This is the moving half of the hinge in a drone's folding arm. It plugs into the outer arm tube and turns on the pivot.

Origin: on the tube's axis at the hinge plane, x outward, z up. The tube starts at x = 10, with 40 mm outside and 38 mm inside diameter. The pivot is a vertical 6 mm screw at y = -30. It runs in two flanged polymer bushes, 8 mm outside, with 7 mm barrels and flanges 12 mm wide and 1 mm thick. The fixed half's ears stand 30.1 mm apart there; its face, 46.4 mm across, ends at x = -0.3, with a 1.2 mm chamfer beside the eye. From there its half-round trough, 40.05 mm in bore, runs along the +y side to x = 57. The arm swings 136° toward -y.

Opened, tube and fixed half are clamped together by a sleeve, with 51 N m of bending from the rotor. A vertical 5 mm dowel, 45 mm long, at x = 36, y = -2.2 must be held here; its ends rest on the fixed half and stop twist. Unlocked, 1.6 kg hangs up to 365 mm out. A 10 mm cable loom and plugs of 16 × 8 mm pass through. Quantity: 8,000 a year.

A hollow plug with an eye at one side would waste most of a milled block, so it is die-cast in A380, and only the fits and the edge at the bore's far end are machined.

The plug is 37.8 mm across and reaches 45 mm into the tube, with 0.1 mm all round for adhesive. Its bore is 34 mm at most behind a flared mouth, so the plugs pass and the loom meets no sharp edge there. The bore's other end, at x = 55, has a 0.5 mm chamfer, since the loom could chafe on a square edge. The core draws out through the mouth and can't form it, so it is turned along with the plug's outside. The dowel is a press fit in the plug and passes through the tube, so it locks them as well.

The lug is 28 mm high. With two 1 mm flanges it fills 30 mm of the fork and leaves 0.1 mm of play. The bushes' centres lie 21 mm apart. The hanging arm gives 1.6 × 9.81 × 0.365 = 5.7 N m, so 270 N on each bush, or 6.5 MPa: little for a polymer bush.

The eye keeps at least 2 mm of metal round the bushes. It runs into the body with an R2.5 root and a slope of 18° on the inner side, since this corner is loaded in flight. Cored holes beside it even out the wall.

CAD program (CadQuery, mm):

```python
"""Hinge knuckle."""

import math
import cadquery as cq

PIN_OFFSET = 30
ARM_D = 40
OUTER_FROM = 10
LUG_R = 6.2
LUG_H = 14
KNUCKLE_L = 55
SPIGOT_D = 37.8
FORK_FLOOR = -23.6
CAST_STOCK = 0.3
LUG_BLEND = 2.5
LUG_SLOPE = 18
BUSH_D = 8
KEY_D = 5
KEY_PRESS = 0.02
KEY_AT = (36, -2.2)


def tan(degrees):
    return math.tan(math.radians(degrees))


def inset(points, by):
    """A counterclockwise outline with its edges moved inward."""
    flat = [cq.Vector(x, y) for x, y, _ in points]
    normals = [cq.Vector(a.y - b.y, b.x - a.x).normalized() for a, b in zip(flat, flat[1:] + flat[:1])]
    out = []
    for k, p in enumerate(flat):
        m, n = normals[k - 1], normals[k]
        q = p + (m + n) * (by / (1 + m.dot(n)))
        out.append((q.x, q.y, points[k][2]))
    return out


def outline(points):
    """A closed sketch through corners (x, y, radius)."""
    corners = [(x, y) for x, y, _ in points]
    sketch = cq.Sketch().polygon(corners + corners[:1])
    for x, y, radius in points:
        if radius:
            sketch = sketch.reset().vertices(cq.selectors.NearestToPointSelector((x, y, 0))).fillet(radius)
    return sketch.reset()


def make_hinge_knuckle():
    root = LUG_R / math.cos(math.radians(LUG_SLOPE)) - PIN_OFFSET
    lug = [
        (0, -12, 0),
        (0, root, LUG_BLEND),
        (-LUG_R, root - LUG_R * tan(LUG_SLOPE), 6),
        (-LUG_R, -LUG_R - PIN_OFFSET, 6),
        (LUG_R, -LUG_R - PIN_OFFSET, 6),
        (9.8, -22, 6),
        (9.8, -12, 0),
    ]
    spigot, high = SPIGOT_D / 2, LUG_H + CAST_STOCK

    # lug, drafted both ways from the middle
    lower = outline(lug)
    upper = outline(inset(lug, high * tan(0.6))).moved(cq.Location(cq.Vector(0, 0, high)))
    knuckle = cq.Workplane("XY").placeSketch(lower, upper).loft(ruled=True).mirror("XY", union=True)

    arm = (
        cq.Workplane("XY")
        .polyline([
            (0, 0),
            (0, ARM_D / 2),
            (OUTER_FROM, ARM_D / 2),
            (OUTER_FROM, spigot),
            (KNUCKLE_L - 1, spigot),
            (KNUCKLE_L, spigot - 1),
            (KNUCKLE_L, 0),
        ])
        .close()
        .revolve(360, (0, 0, 0), (1, 0, 0))
    )
    # flared for the loom
    bore = (
        cq.Workplane("XY")
        .polyline([(0, 0), (0, 18.4), (0.6, 17.4), (2, 17), (KNUCKLE_L, 16.4), (KNUCKLE_L, 0)])
        .close()
        .revolve(360, (0, 0, 0), (1, 0, 0))
    )
    knuckle = knuckle.union(arm).cut(bore)

    # cored, for an even wall
    depth = high - 3
    core = cq.Workplane(obj=cq.Solid.makeCone(
        4.6 / 2, 4.6 / 2 - depth * tan(2), depth, cq.Vector(4.8, -21.8, high), cq.Vector(0, 0, -1)
    ))
    knuckle = knuckle.cut(core).cut(core.mirror("XY"))

    # seats of the bushes' flanges
    seat = cq.Workplane("XY", origin=(0, -45, LUG_H)).box(24, FORK_FLOOR + 45, 20 - LUG_H, centered=(True, False, False))
    knuckle = knuckle.cut(seat).cut(seat.mirror("XY"))

    pin = cq.Workplane("XY").center(0, -PIN_OFFSET).circle(BUSH_D / 2).extrude(LUG_H, both=True)
    # for the dowel, whose ends meet the edges of the fixed half's trough and stop twist
    key = cq.Workplane("XY").center(*KEY_AT).circle((KEY_D - KEY_PRESS) / 2).extrude(ARM_D, both=True)
    # 0.5 mm chamfer at the bore's far end, for the loom
    chamfer = cq.Workplane(obj=cq.Solid.makeCone(
        33.8 / 2, 33.8 / 2 - 1, 1, cq.Vector(KNUCKLE_L, 0, 0), cq.Vector(-1, 0, 0)
    ))
    return knuckle.cut(pin).cut(key).cut(chamfer)


result = make_hinge_knuckle()
```
